The spindle turns a glass code disc inside a servo motor's encoder, at 3000 rpm and with hardly any load. From the front face of its first bearing, two bearings of 6 by 13 by 5 mm lie at 0 to 5 and 8 to 13 and are bonded on under a preload of 10 N, with inner rings 8.2 mm outside; a fixed lip with an 11 mm hole follows from 13 to 14. A coupling hub 4 mm long, with a D-shaped bore whose flat is 2.5 mm from the axis, goes on in front and must be free to follow the bearing as it takes up the preload, while the disc (39 by 10 by 1) has its front face at 15.5, must be shifted true to the axis before its glue sets, and shares its middle with a 6 by 2 magnet read by a chip behind; 10,000 are needed a year.

The magnet sits in the spindle, and ordinary steel round it would draw off the field that the chip reads. Stainless 303 hardly does, and it turns well, so the piece is turned from bar.

The journal is 5.98 mm, which leaves 0.02 mm for the bonding compound. A collar of 8 mm bears on the second bearing's inner ring alone and passes through the lip with 1.5 mm to spare all round. Behind it a flange of 16 mm carries the disc and clears the lip by 0.5 mm.

The disc's pilot is 9.8 mm in a 10 mm hole. That leaves 0.1 mm a side to push the disc true. The magnet's pocket is 6.1 mm wide and 2 mm deep, so the magnet ends flush.

The flat for the hub is 5 mm long, 1 mm more than the hub, and runs on under the first bearing. The hub can then press on the inner ring without meeting the end of the flat.

The model, in CadQuery:

```python
"""Encoder spindle."""

import cadquery as cq

BONDED_PLAY = 0.02
REAR_BEARING, REAR_BEARING_AT = (17, 40, 12), 94
SMALL_BEARING = (6, 13, 5)
SPACER = (11, 12.9, 3)
BOND = 0.05
TAIL_AT = REAR_BEARING_AT + REAR_BEARING[2] + 0.5
COUPLING_T = 4
TAIL_FLAT = 2.45
SLIDER_T = 3
SLIDER_FLOAT = 0.5
SLIDER_AT = TAIL_AT + COUPLING_T + SLIDER_FLOAT
SPINDLE_BEARING_AT = SLIDER_AT + SLIDER_T + SLIDER_FLOAT + COUPLING_T
ENCODER_AT = 110
DECK_Z = SPINDLE_BEARING_AT - ENCODER_AT
BEARING_PITCH = SMALL_BEARING[2] + SPACER[2]
LIP_Z = DECK_Z + BEARING_PITCH + SMALL_BEARING[2]
DISC_AT = 134
DISC_BORE = 10
DISC_T = 1
DISC_PLAY = 0.2
SPINDLE_FLANGE_D, SPINDLE_FLANGE_T, SPINDLE_COLLAR_D, TURN_MAGNET = 16, 1, 8, (6, 2)
SPINDLE_FLAT_L = COUPLING_T + 1  # the flat runs on under the first bearing, so that the hub bears on the inner ring alone


def section(profile):
    """The half section of a turned profile, to revolve about Z."""
    return cq.Workplane("XZ").polyline([(d / 2, z) for d, z in profile]).close()


TAIL_D = SMALL_BEARING[0] - BONDED_PLAY
COLLAR_Z, DISC_Z, DISC_PILOT = LIP_Z - DECK_Z, DISC_AT - SPINDLE_BEARING_AT, DISC_BORE - DISC_PLAY
SPINDLE_PROFILE = [(TAIL_D - 0.6, -COUPLING_T), (TAIL_D, 0.3 - COUPLING_T), (TAIL_D, COLLAR_Z), (SPINDLE_COLLAR_D, COLLAR_Z),
                   (SPINDLE_COLLAR_D, DISC_Z - SPINDLE_FLANGE_T), (SPINDLE_FLANGE_D, DISC_Z - SPINDLE_FLANGE_T), (SPINDLE_FLANGE_D, DISC_Z)]
DISC_SEAT_PROFILE = [(DISC_PILOT, DISC_Z), (DISC_PILOT, DISC_Z + DISC_T - 0.3), (DISC_PILOT - 0.6, DISC_Z + DISC_T)]

flat = (
    cq.Workplane("XY")
    .box(TAIL_D, TAIL_D, SPINDLE_FLAT_L, centered=(False, True, False))
    .translate((TAIL_FLAT, 0, -COUPLING_T))
)

spindle = (
    section([(0, -COUPLING_T), *SPINDLE_PROFILE, *DISC_SEAT_PROFILE, (0, DISC_Z + DISC_T)])
    .revolve(360, (0, 0, 0), (0, 1, 0))
    .faces(">Z")
    .workplane(origin=(0, 0, 0))
    .hole(TURN_MAGNET[0] + 2 * BOND, TURN_MAGNET[1])
    .cut(flat)
)

result = spindle
```
